Links for the tracks of a remote-controlled bulldozer model. The buyer joins them by hand, without separate pins, and can part them again.

Datum: the line through both hinge centres, on the track's middle.

- Pitch 12 mm; each link hinges to the next.
- Sprocket: 14 teeth, 4 mm wide, which push on round bars of 2.4 mm at the hinges.
- Rollers run on the links' inner side, 2.7 mm from the hinge line, between flanges 14.8 mm apart.
- The ground is 5.2 mm from the hinge line.
- A push arm passes 20.1 mm to one side.
- Pull up to 7 N; it must not open the joint.
- Runs on carpet and hard floors, dry, at 0.22 m/s.
- 112 in each model, 2.24 million a year.

At 2.24 million a year the hinge has to be part of the moulding. One end carries a 2.4 mm pin, the other two jaws of 2.6 mm bore. The jaws' mouths are 2 mm wide, so they spring open 0.4 mm to let the pin in. That asks for acetal, which is springy. On itself it wears faster than on another plastic, and may squeak, but this hinge is slow and lightly loaded: 7 N on two jaws of 2.2 x 2.4 mm is 0.7 MPa, and a turn of 26° within one pitch of travel rubs at 10 mm/s.

The mouths face the inside of the loop. The track's pull acts along the links and never towards the opening. The bridge over each bore is 1.4 x 2.2 mm; half of 7 N, acting 2 mm off its centre, bends it with about 10 MPa, and tension adds 1.

Two inner cheeks leave 4.8 mm of pin bare for the 4 mm teeth. The outer cheeks make the link 14 mm wide, with 0.4 mm to each roller flange.

The shoe is 38 mm wide, 1.1 mm clear of the push arm, with two 1 mm ribs for grip. A slot above the pin lets the mould halves close on it. Side slides form the jaws' bores.

The part in CadQuery (millimetres):

```python
"""Track link. z points out of the loop; the jaws snap over the next link's pin."""

import cadquery as cq

BAR = 3.2
PITCH = 12
SHOE_W = 38
LINK_PIN, JAW, CHEEK_R, SHOE_IN, SHOE_T, GROUSER = 2.4, 2, 2.7, 2.8, 1.4, 1
JAW_PLAY = 0.1  # round the pin; PITCH is that of the pulled track
BASE = (True, True, False)

half = PITCH / 2
shoe_plane = cq.Workplane("XY", origin=(0, 0, SHOE_IN))
link = (
    shoe_plane.rect(PITCH - 0.6, SHOE_W)
    .pushPoints([(1.1, -12), (1.1, 12)])
    .circle(BAR / 2)
    .extrude(SHOE_T)
    .cut(shoe_plane.center(-half, 0).rect(LINK_PIN + 0.4, 14.4).extrude(SHOE_T))
    .cut(
        shoe_plane.pushPoints([(-half, -5.9), (-half, 5.9)])
        .rect(2 * CHEEK_R + 0.4, 2.6)
        .extrude(SHOE_T)
    )
)
link = link.union(
    cq.Workplane("XY", origin=(0, 0, SHOE_IN + SHOE_T))
    .pushPoints([(-2.2, 0), (4.4, 0)])
    .box(1.4, SHOE_W, GROUSER, centered=BASE)
)

for end, y, reach in ((-1, 2.4, 4.6), (1, 4.8, half - 0.3)):
    for offset in (y, -y - 2.2):
        side = cq.Workplane("XZ").workplane(offset=offset)
        cheek = (
            side.center(end * half / 2, 0)
            .slot2D(half + 2 * CHEEK_R, 2 * CHEEK_R)
            .extrude(2.2)
        )
        web = (
            side.center(end * reach / 2, 1)
            .rect(reach, 2 * SHOE_IN - 1.8)
            .extrude(2.2)
        )
        link = link.union(cheek.union(web))

blocks = cq.Workplane("XY", origin=(0, 0, -CHEEK_R)).pushPoints([(0, -4.7), (0, 4.7)])
link = link.union(blocks.box(5.6, 4.6, CHEEK_R + SHOE_IN, centered=BASE, combine=False))
link = link.cut(blocks.box(3, 2, CHEEK_R + SHOE_IN - 0.2, centered=BASE, combine=False))

link = link.union(
    cq.Workplane("XZ", origin=(-half, 0, 0)).circle(LINK_PIN / 2).extrude(7, both=True)
)
link = link.cut(
    cq.Workplane("XZ", origin=(half - JAW_PLAY, 0, 0))
    .circle(LINK_PIN / 2 + JAW_PLAY)
    .extrude(8, both=True)
)
link = link.cut(
    cq.Workplane("XY", origin=(half - JAW_PLAY, 0, -CHEEK_R)).box(JAW, 16, 2 * CHEEK_R)
)

result = link
```
